Left wall of a toy truck's load bed, for blocks and sand. Datum: its outer, lower, rear corner; x forward, y inward, z up.

- Bed floor: 9 mm thick, z 0 to 9. Its edge reaches out to y 4, from x 6 forward.
- Tailboard: 8 mm thick, with fingers that come through the corner to the outside at z 0 to 9, 17 to 25 and 33 to 41. The lowest is 6 mm thick, the others 8 mm.
- Cab side: its rear edge at x 134, y 0 to 10. A 3 mm pin stands out of it by 10 mm at y 4, z 34.
- A decorative line, 3 mm high and 1 mm deep, comes round from the tailboard at z 19 to 22.
- A child may pull the front end outward with 90 N at z 34.
- 5,000 a year, indoor use.

Three joints shape this board: floor, tailboard and cab. It is beech, 134 x 41 x 8 mm, with the grain lengthwise, cut on a router.

At the rear, gaps match the tailboard's fingers and leave two fingers 8 mm high on this board. They are cut with the board on edge, so that their roots come out square. Along the inner foot a rebate 4 mm deep and 9 mm high takes the floor's edge and gives it two glue faces.

The front end would otherwise hold to the cab only by a butt joint in end grain. A 3.1 mm hole, 11 mm deep, takes the pin from the cab. If the pin alone carried the 90 N, it would see 90 / 7.1 = 13 MPa in shear; the glued floor edge helps. The hole leaves 2.4 mm of wood on each side.

The decorative groove still leaves 7 mm of thickness. The outer edges and the inner top edge have 1 mm chamfers for hands.

The part in CadQuery (millimetres):

```python
"""Bed side left: the right one mirrored, so y runs outward here and the board lies at y -8 to 0."""

import cadquery as cq

EDGE = 1  # chamfer on edges that a hand meets
GLUE = 0.1  # play of a glued round seat: off a turned shank, or on the hole for a bought plain dowel
GLUE_ROOM = 1  # under the end of a glued dowel or shank
CROSS_D = 3
CROSS_L = 20
CROSS_HOLE = CROSS_D + GLUE
BED_L, BED_H, BED_T = 134, 41, 8
BED_FLOOR_T = 9  # beech plywood, as thick as the lowest finger is high
FINGER = (BED_H - BED_FLOOR_T) / 4
SIDE_REBATE = 4
TAIL_REBATE = 2
GROOVE_W, GROOVE_DEPTH = 3, 1
BED_PIN_Z = 34  # ties the front end of each bed side to the cab


def make_bed_side_right():
    """The origin is its outer, lower, rear corner."""
    side = (
        cq.Workplane("XY")
        .box(BED_L, BED_T, BED_H, centered=False)
        .edges("|X and (<Y or >Z)")
        .chamfer(EDGE)
    )
    plan = (
        cq.Workplane("XY")
        .box(BED_L, BED_T, BED_H, centered=False)
        .edges("|Z and <Y")
        .chamfer(EDGE)
    )
    grooves = (  # plank groove, and rebate for the floor
        cq.Workplane("YZ")
        .moveTo(0, (BED_H - GROOVE_W) / 2)
        .rect(GROOVE_DEPTH, GROOVE_W, centered=False)
        .moveTo(BED_T - SIDE_REBATE, 0)
        .rect(SIDE_REBATE, BED_FLOOR_T, centered=False)
        .extrude(BED_L)
    )
    gaps = (  # gaps for the tailboard's fingers
        cq.Workplane("XZ")
        .rect(BED_T - TAIL_REBATE, BED_FLOOR_T, centered=False)
        .pushPoints([(0, BED_FLOOR_T + k * FINGER) for k in (1, 3)])
        .rect(BED_T, FINGER, centered=False)
        .extrude(-BED_T)
    )
    # Blind holes are drawn without the drill's point
    pin_hole = (
        cq.Workplane("YZ", origin=(BED_L, BED_T / 2, BED_PIN_Z))
        .circle(CROSS_HOLE / 2)
        .extrude(-(CROSS_L / 2 + GLUE_ROOM))
    )
    return side.intersect(plan).cut(grooves).cut(gaps).cut(pin_hole)


result = make_bed_side_right().mirror("XZ")
```
